Each free wheel of a robot's track is a pair of these discs, set 19 mm apart by M3 standoffs 4.7 mm across flats. The axle lies 17.55 mm above the face of the track that the wheel rolls on, and guide horns on the track stand 5.5 mm up from that face between the two discs. Every disc holds a flanged ball bearing, 8 mm outside diameter and 3 mm wide, with a flange of 9.2 × 0.6 mm on the disc's outer face; the bearing must slide in by hand and stay square. M3 cap screws with 5.5 mm heads enter from the same face. A wheel carries up to 26 N at about 480 rpm, indoors. The yearly need is 4,000 discs.

The axle height sets the diameter at 35 mm. The disc is laser-cut from 1.9 mm 5052 with a small bore. A laser edge is too rough for a bearing, so that bore is drilled, countersunk and reamed to 8 mm H7, with a 0.3 mm lead-in on the side where the bearing enters. Tumbling and anodising follow, with the seat masked.

Three standoffs hold the pair square. Their 8 mm radius is squeezed from both sides. Inward, a screw head reaches to 5.25 mm and clears the bearing flange at 4.6 mm. Outward, a standoff's corner can reach 10.7 mm, and the horns come in to about 12 mm.

Three windows leave a 3 mm rim and spokes in line with the screws, 4.5 mm wide at their narrow end. Each disc takes only about 13 N, so the rim is ample. Three 3 mm holes sit between the screws.

The part in CadQuery (millimetres):

```python
"""Idler disc. The bearing enters from the top."""

import math
import cadquery as cq

SHEET = 1.9  # the stock gauge for 2 mm
M3_CLEAR = 3.4
IDLER_D, IDLER_SPOKES, IDLER_BOLT_R = 35, 3, 8
IDLER_WINDOW = (9, 10.2, 14.5, 96, 1.8)
IDLER_HOLE_D, IDLER_HOLE_R = 3, 7.2
SEAT_LEAD_IN = 0.3
BEARING_D = 8


def polar(r, angle):
    return r * math.cos(math.radians(angle)), r * math.sin(math.radians(angle))


def spoke_window(inner_end, inner_middle, outer, span, corner):
    return (
        cq.Workplane("XY")
        .moveTo(*polar(inner_end, -span / 2))
        .threePointArc((inner_middle, 0), polar(inner_end, span / 2))
        .lineTo(*polar(outer, span / 2))
        .threePointArc((outer, 0), polar(outer, -span / 2))
        .close()
        .extrude(SHEET)
        .edges("|Z")
        .fillet(corner)
    )


def idler_blank():
    blank = (
        cq.Workplane("XY")
        .circle(IDLER_D / 2)
        .extrude(SHEET)
        .faces(">Z")
        .workplane(origin=(0, 0, SHEET))
        .polarArray(IDLER_BOLT_R, 0, 360, IDLER_SPOKES)
        .hole(M3_CLEAR)
        .faces(">Z")
        .workplane(origin=(0, 0, SHEET))
        .polarArray(IDLER_HOLE_R, 180 / IDLER_SPOKES, 360, IDLER_SPOKES)
        .hole(IDLER_HOLE_D)
    )
    window = spoke_window(*IDLER_WINDOW)
    for i in range(IDLER_SPOKES):
        angle = (2 * i + 1) * 180 / IDLER_SPOKES
        blank = blank.cut(window.rotate((0, 0, 0), (0, 0, 1), angle))
    return blank


disc = (
    idler_blank()
    .faces(">Z")
    .workplane(origin=(0, 0, SHEET))
    .cskHole(BEARING_D, BEARING_D + 2 * SEAT_LEAD_IN, 90)
)

result = disc
```
